- Friction pad that parks a 1.07 kg shuttle on a metal rail, even with the rail stood on end (10.5 N along it).
- Sits on a steel lever's tab, 4.6 mm wide and 1.2 mm thick, and is bonded there. Datum: the tab's end; 3 mm of the tab is free for the pad.
- With the lever on its stop, the rail's flat top would be 1.5 mm beyond the tab's end. The pad must reach past that, so that the spring and not the stop sets the force, also after some wear.
- The lever's pivot is 10 mm to one side, and it lifts by 7 degrees; the pad must then be clear of the rail.
- Pressing force: 16 to 22 N.
- The shuttle is pushed onto the rail's open end by hand, along the thickness of the tab.
- Quantity: 6,000 a year.

At 16 N the pad needs a friction of 10.5/16 = 0.65, which calls for rubber on dry metal. I choose nitrile, as the rail may carry traces of grease, and 70 Shore A so that the pad doesn't squash away its own reach. Nitrile stands the grease but doesn't grip through it, so the rail's top must be wiped clean and dry before the shuttle is parked on end. The friction itself has to be tested.

The block is 7 x 6 mm and 4.8 mm high. A blind slot 2.6 mm deep takes the tab, which leaves 2.2 mm of rubber under the steel. That is 0.7 mm past the rail's top. At 22 N the rubber, with a modulus of about 5.5 MPa, squeezes by some 1.0/5.5 x 2.2 = 0.4 mm, so only about 0.3 mm can wear off before the lever's stop takes over. Lifted by 7 degrees, the pad's middle rises 1.2 mm and stands 0.5 mm clear; the face's edge toward the pivot rises least and stands only 0.25 mm clear.

An 0.8 mm chamfer round the face leads the pad onto the rail's end. The face that remains, about 5.2 x 4.2 mm with the sides' draft, carries 22 N at 1.0 MPa.

CAD program (build123d, mm):

```python
"""Brake pad. It is bonded over the lever's tab; y runs from its back to the rail, and the chamfer leads it onto the rail's end.
The tab's end is at y = 2.6. RAIL_TOP, LEVER_AT (the lever's pivot) and PAD_BACK are places in the whole shuttle."""

from build123d import *

DRAFT = 0.5
RAIL_TOP = 150.5
LEVER_AT = (124, 144.5)
LEVER_T = 1.2
BRAKE_PAD = (7, 6, 4.8)
PAD_TAB = (4.6, 4.5)
PAD_WEAR = 0.7
PAD_CHAMFER = 0.8
PAD_BACK = RAIL_TOP + PAD_WEAR - BRAKE_PAD[2]


def oblong(u0, u1, v0, v1, radius=0):
    with BuildSketch() as sketch:
        with Locations(((u0 + u1) / 2, (v0 + v1) / 2)):
            Rectangle(abs(u1 - u0), abs(v1 - v0))
        if radius:
            fillet(sketch.vertices(), radius)
    return sketch.sketch


def prism(sketch, axis, start, end, angle=0):
    """The sketch drawn out along x (it lies in y, z), y (in x, z) or z (in x, y); it narrows from start to end by the draft angle."""
    plane = {"x": Plane.YZ.offset(start), "y": Plane.XZ.offset(-start), "z": Plane.XY.offset(start)}[axis]
    way = Vector(*(float(axis == a) for a in "xyz")) * (1 if end > start else -1)
    with BuildPart() as feature:
        extrude(plane * sketch, amount=abs(end - start), dir=way)
    if not angle:
        return feature.part
    sides = lambda solid: [f for f in solid.faces() if abs(f.normal_at().dot(way)) < 0.5]
    return Compound([s.draft(sides(s), Plane(plane.origin, z_dir=way), angle) for s in feature.solids()])


def raise_(sketch, axis, start, end, angle=0):
    add(prism(sketch, axis, start, end, angle))


def sink(sketch, axis, start, end, angle=0):
    add(prism(sketch, axis, start, end, angle), mode=Mode.SUBTRACT)


(long, wide, high), (tab, reach) = BRAKE_PAD, PAD_TAB
with BuildPart() as pad:
    raise_(oblong(-long / 2, long / 2, -wide / 2, wide / 2), "y", 0, high, 2 * DRAFT)
    chamfer(pad.edges().group_by(Axis.Y)[-1], PAD_CHAMFER)
    sink(oblong(-tab / 2, tab / 2, -LEVER_T / 2, LEVER_T / 2), "y", 0, LEVER_AT[1] + reach - PAD_BACK)

result = pad.part
```
